The robot car's distance sensor sits right at the front and gets bumped. Design its cover, open at the back; 5,000 a year.

Datum: midway between the sensor's two cans, at the cover's back plane, z forward, y up.
- Sensor board: 45 x 20 mm, front face at z = 13, with parts up to 3.4 mm high in its middle. Four 1.7 mm tapping screws come from behind through its corner holes at (±20.5, ±8) and end at z = 17.5.
- Cans: 16 mm in diameter at x = ±13, reaching z = 25.4. They must look out freely.
- Mounting bracket: a plate 46.4 x 21.0 mm and 5 mm thick closes the back from z = 0 to 5. From it a tab 30 mm wide and equally thick rises past the top. Four posts on the plate, 4.6 mm across, surround the screws and back the board's corners at z = 11.4.

A push of 60 N on the front, 10 mm above the middle, should reach the bracket and not the board's solder joints. The front should look like a face with two eyes.

A bumped, visible cover with a shaped front is a moulding in ABS, parted at the open back so that one core forms the whole inside.

The box is 50 x 24.6 mm and 20 mm deep, with 1.6 mm walls. That leaves 0.2 mm round the bracket's plate. The top wall has a notch 30.3 mm wide and 5.15 mm deep for the tab; its front edge stays 0.15 mm clear of the tab and only backs up the bosses in a harder bump.

Bosses in the four corners run back from the front wall to z = 13, where the board rests. Their 1.3 mm pilots give the screws 4.5 mm of plastic. Being in the corners, they stiffen the box and leave the board's middle free. They also pass a push on, through the board's corners into the bracket's posts: 60 N at 10 mm above the middle puts 60 x 18 / 16 = 68 N on the upper two, 34 N each, and the lower two screws hold 4 N each. The solder joints lie outside that path.

Round each can a raised eye stands 6 mm out, with a bore of at least 16.2 mm. The eyes brace the front wall and support the cans sideways. Eyes only 4 mm high would leave the cans 1.4 mm proud: a flat wall would touch them first and push on the board, past the cover. At 6 mm the eyes end at z = 26, 0.6 mm beyond the cans. Their outer curve has a radius of 12 mm; one of 6 mm would overhang at its foot and catch in the mould. A bump against a wall, and the sensor's view past the higher rims, are still to be tried.

Solid, the eyes' squared corners would be nearly 5 mm thick, and bosses that fill the box's corners over 4 mm. Beside 1.6 mm walls both would leave sink marks in the visible front. So pockets from behind, open to the bores, bring the eyes down to walls of about 1.6 mm; the bores still hold the cans over their front 2.4 mm, or 1.6 mm on the sides where the eyes face each other. Each boss is a tube 3.8 mm across round its pilot, tied to the two walls beside it by ribs 1.2 mm thick.

The part in CadQuery (millimetres):

```python
"""Ranger housing."""

import math
import cadquery as cq

DRAFT = 1
SIDES = (1, -1)  # left, right
RANGER_W = 50
RANGER_H = 24.6
RANGER_DEPTH = 20
RANGER_WALL = 1.6
RANGER_CORNER = 2.5
CAN = 16
CAN_X = 13
EYE_R = 10.6  # so that the coring behind the eyes clears the bosses
EYE_HEIGHT = 6  # the eyes end 0.6 beyond the cans
TAB_W = 30
TAB = 5
RANGER_BOARD, RANGER_BOARD_Z = (45, 20, 1.6), 11.4  # HC-SR04
RANGER_SCREWS = [(x * 20.5, y * 8) for x in SIDES for y in SIDES]
RANGER_PILOT = 1.3
RANGER_BOSS, RANGER_RIB = 3.8, 1.2


def about(middle, size):
    return middle - size / 2, middle + size / 2


def facing(x, y, z):
    """A workplane at z[0] that faces z[1]."""
    return cq.Workplane(cq.Plane((x, y, z[0]), (1, 0, 0), (0, 0, z[1] - z[0])))


def posts(spots, d, z, angle=0):
    """Round bosses or holes of diameter d at z[0], which narrow toward z[1]."""
    result = cq.Workplane()
    for x, y in spots:
        result = result.add(facing(x, y, z).circle(d / 2).extrude(abs(z[1] - z[0]), taper=angle))
    return result


def drafted(x, y, z, corner, angle=DRAFT, edge=0):
    """A block with round corners that narrows from z[0] toward z[1], where its edge may be rounded."""
    outline = cq.Sketch().rect(abs(x[1] - x[0]), abs(y[1] - y[0])).vertices().fillet(corner)
    block = (
        facing(sum(x) / 2, sum(y) / 2, z)
        .placeSketch(outline)
        .extrude(abs(z[1] - z[0]), taper=angle)
    )
    if edge:
        block = block.faces(">Z" if z[1] > z[0] else "<Z").edges().fillet(edge)
    return block


def ranger_outside():
    return drafted(about(0, RANGER_W), about(0, RANGER_H), (0, RANGER_DEPTH), RANGER_CORNER, edge=1)


def ranger_room():
    return drafted(
        about(0, RANGER_W - 2 * RANGER_WALL),
        about(0, RANGER_H - 2 * RANGER_WALL),
        (0, RANGER_DEPTH - RANGER_WALL),
        RANGER_CORNER - RANGER_WALL,
    )


def tab_notch():
    return drafted(about(0, TAB_W + 0.3), (0, RANGER_H), (0, TAB + 0.15), 0.5)


front, floor = RANGER_DEPTH + EYE_HEIGHT, RANGER_DEPTH - RANGER_WALL
eyes = [(s * CAN_X, 0) for s in SIDES]
eye = (
    cq.Workplane("XZ")
    .moveTo(0, front)
    .lineTo(0, floor)
    .lineTo(EYE_R, floor)
    .lineTo(EYE_R, RANGER_DEPTH - 0.5)
    .radiusArc((CAN / 2 + 0.5, front), -12)
    .close()
    .revolve(360, (0, 0), (0, 1))
)

part = ranger_outside()
for x, y in eyes:
    part = part.union(eye.translate((x, y, 0)))
for s in SIDES:  # the eyes are squared off toward each other
    part = part.union(drafted((s * 0.9, s * CAN_X), about(0, 16), (floor, front - 0.6), 3.5, 6, 2))
part = part.cut(ranger_room())
part = part.cut(posts(eyes, CAN + 0.35, (floor, front), 0.6))
part = part.cut(posts(eyes, 2 * (EYE_R - RANGER_WALL), (floor, front - 3), 6))  # coring behind the eyes
for s in SIDES:  # and behind their squared corners
    part = part.cut(
        drafted(
            (s * (0.9 + RANGER_WALL), s * CAN_X),
            about(0, 16 - 2 * RANGER_WALL),
            (floor, front - 0.6 - RANGER_WALL),
            3.5 - RANGER_WALL,
            6,
        )
    )
rest = (floor, RANGER_BOARD_Z + RANGER_BOARD[2])
part = part.union(posts(RANGER_SCREWS, RANGER_BOSS, rest, 0.6))  # bosses in the corners
for x, y in RANGER_SCREWS:  # each tied to two walls by ribs
    part = part.union(drafted((x, math.copysign(RANGER_W / 2 - 1, x)), about(y, RANGER_RIB), rest, 0.3, 0.6))
    part = part.union(drafted(about(x, RANGER_RIB), (y, math.copysign(RANGER_H / 2 - 1, y)), rest, 0.3, 0.6))
part = part.cut(posts(RANGER_SCREWS, RANGER_PILOT, (RANGER_BOARD_Z, floor)))
part = part.cut(tab_notch())

result = part
```
